In the head drive of a toy robot, this small gear must pass the motor's turning to a nylon gear, yet click round harmlessly when a child twists the head. It meshes with 60 teeth of module 0.6 at 24 mm centres, ratio 3:1. Heights are from the driving hub's flange face. The nylon hub has a 10.4 flange with six radial ridges, 0.6 high with 45 degree flanks, and a 5.8 spigot up to 9.8. The big gear lies from 1.7 to 5.7. A spring, 7.8 outside and 5.1 long when fitted, presses the pinion down from a washer at 9.8. It should slip at about 0.085 N m. Indoors, greased for life, 30,000 a year.

Ratio and centres leave 20 teeth, 12 mm on the pitch circle. Both partners are nylon, so I mould this one in acetal, which runs well against it in the teeth and in the clutch.

At the slip torque a tooth carries 85 / 6 = 14 N. By then the pinion has climbed 0.6 up the ridges, which leaves 3.6 mm of shared width. That is 14 / (3.6 x 0.6 x 0.32) = 20 MPa, and the clutch lets no more through. The teeth are 4.4 tall, 0.2 past the big gear at each end, so small height errors cost no contact.

A 10.2 boss reaches down to the flange and has six grooves that match the ridges with 0.04 of play. The bore is 5.98 on the 5.8 spigot, free enough to lift 0.6 over the ridges. The spring needs its seat at 4.7, below the teeth's top, so it sits in an 8.1 pocket 1.2 deep. That leaves more than 1 mm of wall under the tooth roots.

CAD program (build123d, mm):

```python
"""Clutch pinion. The driving hub's flange face lies at z = 63.8."""

import math
from build123d import *

DRAFT = 0.6
MODULE = 0.6
PINION_TEETH = 20
BACKLASH = 0.16
GEAR_Z = (65.5, 69.5)
PAN_CLUTCH_Z, PAN_CLUTCH_D, PAN_SPIGOT_D, PAN_SPRING_SEAT = (62.2, 63.8, 73.6), 10.4, 5.8, 68.5
PAN_SPRING_D = 7.8
DETENTS = 6
DETENT_H = 0.6


def cut(*tools):
    add(list(tools), mode=Mode.SUBTRACT)


def lean(height, draft=DRAFT):
    return abs(height) * math.tan(math.radians(draft))


def bosses(spots, root, tip, d, on=Plane.XY, draft=DRAFT):
    """Round posts or cores, d across at the tip and wider toward the root."""
    planes = [Plane((*spot, root), z_dir=(0, 0, tip - root)) for spot in spots]
    if not draft:
        return [on * Solid.make_cylinder(d / 2, abs(tip - root), plane) for plane in planes]
    return [on * Solid.make_cone(d / 2 + lean(tip - root, draft), d / 2, abs(tip - root), plane) for plane in planes]


def prism(wire, height):
    return Solid.extrude(Face(wire), (0, 0, height))


def teeth(count, z, phase=0):
    """Involute teeth at 20 degrees; with phase 0 a tooth points along +x."""
    pitch, pressure = MODULE * count / 2, math.radians(20)
    base, tip, root = pitch * math.cos(pressure), pitch + MODULE, pitch - 1.25 * MODULE
    involute = lambda r: math.tan(t := math.acos(min(base / r, 1))) - t
    half = lambda r: math.degrees((math.pi * MODULE - BACKLASH) / 4 / pitch + involute(pitch) - involute(r))
    at = lambda r, k, side: Vector(r, 0, z).rotate(Axis.Z, (k + phase) * 360 / count + side * half(r))
    start, edges = max(base, root), []
    for k in range(count):
        edges += [Edge.make_three_point_arc(at(start, k, -1), at(pitch, k, -1), at(tip, k, -1)), Edge.make_line(at(tip, k, -1), at(tip, k, 1)),
                  Edge.make_three_point_arc(at(tip, k, 1), at(pitch, k, 1), at(start, k, 1)), Edge.make_line(at(root, k, 1), at(root, k + 1, -1))]
        if start > root:
            edges += [Edge.make_line(at(start, k, 1), at(root, k, 1)), Edge.make_line(at(root, k + 1, -1), at(start, k + 1, -1))]
    return Wire(edges)


def detents(level, radii, play=0):
    """A clutch's radial ridges, standing on its hub's flange."""
    section = [(-DETENT_H - 0.3 - play, -0.1), (-0.2 - play, DETENT_H + play), (0.2 + play, DETENT_H + play), (DETENT_H + 0.3 + play, -0.1)]
    ridge = Solid.extrude(Face(Wire.make_polygon([(radii[0] - 2 * play, y, level + z) for y, z in section])), (radii[1] - radii[0] + 4 * play, 0, 0))
    return [ridge.rotate(Axis.Z, k * 360 / DETENTS) for k in range(DETENTS)]


def turned(*points):
    """Revolves a section of (radius, height) points about z. A third number rounds that corner."""
    section = Face(Wire.make_polygon([(r, 0, z) for r, z, *_ in points]))
    for r, z, corner in (point for point in points if len(point) > 2):
        section = section.fillet_2d(corner, section.vertices().sort_by_distance((r, 0, z))[:1])
    return Solid.revolve(section, 360, Axis.Z)


CENTRE = [(0, 0)]

face, bore, top = PAN_CLUTCH_Z[1], PAN_SPIGOT_D / 2 + 0.09, GEAR_Z[1] + 0.2
with BuildPart() as pinion:
    add(prism(teeth(PINION_TEETH, GEAR_Z[0] - 0.2), top - GEAR_Z[0] + 0.2))
    add(bosses(CENTRE, GEAR_Z[0], face, PAN_CLUTCH_D - 0.2))
    cut(turned((0, face), (bore + 0.3, face), (bore, face + 0.3), (bore - 0.04, PAN_SPRING_SEAT),
               (PAN_SPRING_D / 2 + 0.15, PAN_SPRING_SEAT), (PAN_SPRING_D / 2 + 0.2, top), (0, top)))
    cut(*detents(face, (bore - 0.5, PAN_CLUTCH_D / 2), 0.04))

result = pinion.part
```
